- Job: join the front ends of a sweeper's two chassis rails, and carry the bumper's lower flange and the towing eye.
- Datum: machine centre line, at the rails' mid-height.
- Rails: 60 mm high, 40 mm wide, centred 200 mm left and right. They end square against this part's rear face.
- Four vertical M8 bolts come from below, 20 mm ahead of the rail ends, at 18 and 250 mm on each side. The inner pair holds the towing bar and the outer pair the bumper. Each needs a solid clamping path.
- The bumper's flange and its 4 mm spacers lie against the underside, 30 mm below the datum.
- Load: 4 kN forward pull at the middle, when the machine is dragged with its rear wheels locked.
- Road spray and salt.
- 150 a year.

The pull bends this part horizontally between rails 400 mm apart: 4,000 × 400 / 4 = 400 N·m. A 60 × 40 × 3 box tube in S235, standing 60 high, has a section modulus of about 6,800 mm³ that way at the bolt holes. The stress is 59 MPa.

The 60 mm height matches the rails, so the joint is flush above and below and can be welded all round. The 40 mm width puts the bolt line, 20 mm ahead of the rails, in the middle of the tube.

It is sawn to 600 mm, which leaves 50 mm beyond the outer bolts. Four 14 mm holes run right through from top to bottom. They are larger than an M8 bolt needs, so that a spacer tube can be welded into each and take the clamping force past the 3 mm walls. The member is painted after welding. Paint doesn't reach the inside, and both ends are open to the salt spray: paint alone would leave the inner walls bare. So cavity wax is sprayed in from both ends once the paint is dry. The spacer tubes leave 10 mm free on either side, enough for an 8 mm lance to pass.

CAD program (CadQuery, mm):

```python
"""Front member. x runs to the right from its left end, which lies 300 mm left of the machine's centre line; y points forward, and z = 0 is the rails' mid-height."""

import cadquery as cq

CHIN_BOLTS = [(-370, y) for y in (-250, -18, 18, 250)]
RAIL = (40, 60, 3)
MEMBER_HALF = 300
TUBE_SPACER_D = 14  # welded in and dressed flush where an M8 bolt clamps through a tube
w, h, wall = RAIL
length = 2 * MEMBER_HALF  # both ends stay open: cavity wax is sprayed in there after painting
down = [(MEMBER_HALF + y, 0) for _, y in CHIN_BOLTS]

bore = (
    cq.Workplane("YZ")
    .rect(w - 2 * wall, h - 2 * wall)
    .extrude(length)
    .edges("|X")
    .fillet(wall / 2)
)

result = (
    cq.Workplane("YZ")
    .rect(w, h)
    .extrude(length)
    .edges("|X")
    .fillet(1.5 * wall)
    .cut(bore)
    .faces(">Z")
    .workplane(origin=(0, 0, 0))
    .pushPoints(down)
    .hole(TUBE_SPACER_D)
)
```
